Tilting a water nozzle is this carrier's job, one a year, between a servo's horn on one side and a ball bearing on the other. In mm from the middle of the tilt axis (forward, left, up), the horn's face lies at 26.1 right, 20 across with four M3 threads on a 14 circle; the bearing is 8 × 4 with a flange of 9.5 × 0.9, whose inner face lies at 28 left. The nozzle's flat sole sits at 53 up, with a 6 × 3 key, 1.6 deep, at 5.5 back, and two 2.5 wide straps cross that level 2.4 and 8.7 back, 10.8 and 8.5 apart; fixed parts reach 41.6 from the axis inside it, and a hand may push the nozzle sideways with 10 N at 61 up, in drifting spray.

Holding the nozzle at both ends of the axis calls for a U, and one strip of 1.9 mm aluminium 5052-H32 gives it with two bends. It is laser cut, bent, tumbled and anodised black.

The legs are 25 mm wide and cover the horn. If one leg took the whole push, its stress at the horn's edge would be 10 × 51 / (25 × 1.9² / 6) = 34 MPa, against a yield of about 190.

The two pivot holes are reamed in line after bending, because a bend can't hold a bearing's alignment. At 8.03 mm the bearing slides in by hand and is set with retaining compound; a small chamfer leads it in. On the other side the same hole clears the horn's centre screw.

The web has a slot with 0.25 mm of play for the key, which stops the nozzle from turning, and four 3.2 mm holes for the straps. Each leg has four more 3.2 mm holes round its pivot, which take the horn's screws on one side, and two above them.

The part in CadQuery (millimetres):

```python
"""U bracket."""

import math
import cadquery as cq

HORN_PCD = 14
M3_CLEAR = 3.2
SHEET = 1.9
BEND_R = 1.9
U_WIDTH, U_LEG_W, U_TOP, U_HOLES, U_HOLE = 56, 25, 53, (19, 37), 3.2
IDLER_D = 8
IDLER_SEAT, IDLER_LEAD_IN = IDLER_D + 0.03, 0.3  # the bearing slides in by hand and is set with retaining compound
NOZZLE_X, NOZZLE_Z, NOZZLE_RISE = -0.8, 61.2, 7  # on the U-bracket
SHANK_D = 7.5
KEY_X = -5.5
KEY_L = 6
KEY_W = 3
KEY_PLAY = 0.25
LAND_D = 9.8
TIE_T = 1
TIE_HOLE = 3.2
NECK_TIE, SHANK_TIE = (-2.7, LAND_D, 1), (-9, SHANK_D, -1)  # where each tie lies, the diameter that it goes round, and the side of its head


def tan(degrees):
    return math.tan(math.radians(degrees))


def tie_crossing(z, height):
    """The x at which a tie that lies at z along the nozzle passes that height of the U-bracket."""
    return NOZZLE_X + z / math.cos(math.radians(NOZZLE_RISE)) + (NOZZLE_Z - height) * tan(NOZZLE_RISE)


drilled = True

inside = (
    cq.Workplane("XY", origin=(0, 0, -U_LEG_W / 2))
    .box(U_LEG_W, U_WIDTH - 2 * SHEET, U_TOP - SHEET + U_LEG_W / 2, centered=(True, True, False))
    .edges("|X and >Z")
    .fillet(BEND_R)
)
bracket = (
    cq.Workplane("XY", origin=(0, 0, -U_LEG_W / 2))
    .box(U_LEG_W, U_WIDTH, U_TOP + U_LEG_W / 2, centered=(True, True, False))
    .edges("|X and >Z")
    .fillet(BEND_R + SHEET)
    .cut(inside)
)

# the legs' round ends and holes
legs = (
    cq.Workplane("XZ")
    .moveTo(-U_LEG_W / 2, U_TOP)
    .lineTo(-U_LEG_W / 2, 0)
    .threePointArc((0, -U_LEG_W / 2), (U_LEG_W / 2, 0))
    .lineTo(U_LEG_W / 2, U_TOP)
    .close()
    .pushPoints([(0, 0)])
    .circle(IDLER_SEAT / 2)
    .polarArray(HORN_PCD / 2, 0, 360, 4)
    .circle(M3_CLEAR / 2)
    .pushPoints([(0, z) for z in U_HOLES])
    .circle(U_HOLE / 2)
    .extrude(U_WIDTH, both=True)
)
bracket = bracket.intersect(legs)

# for the nozzle's key and its two ties
tie_holes = [
    (tie_crossing(z, U_TOP - SHEET / 2), y * (diameter + TIE_T) / 2)
    for z, diameter, side in (NECK_TIE, SHANK_TIE)
    for y in (-1, 1)
]
bracket = (
    bracket.copyWorkplane(cq.Workplane("XY", origin=(0, 0, U_TOP)))
    .pushPoints([(KEY_X, 0)])
    .slot2D(KEY_L + KEY_PLAY, KEY_W + KEY_PLAY)
    .pushPoints(tie_holes)
    .circle(TIE_HOLE / 2)
    .cutBlind(-SHEET)
)

if drilled:  # the bearing's lead-in
    bracket = (
        bracket.faces(">Y")
        .edges("%CIRCLE")
        .edges(cq.selectors.RadiusNthSelector(1))
        .chamfer(IDLER_LEAD_IN)
    )

result = bracket
```
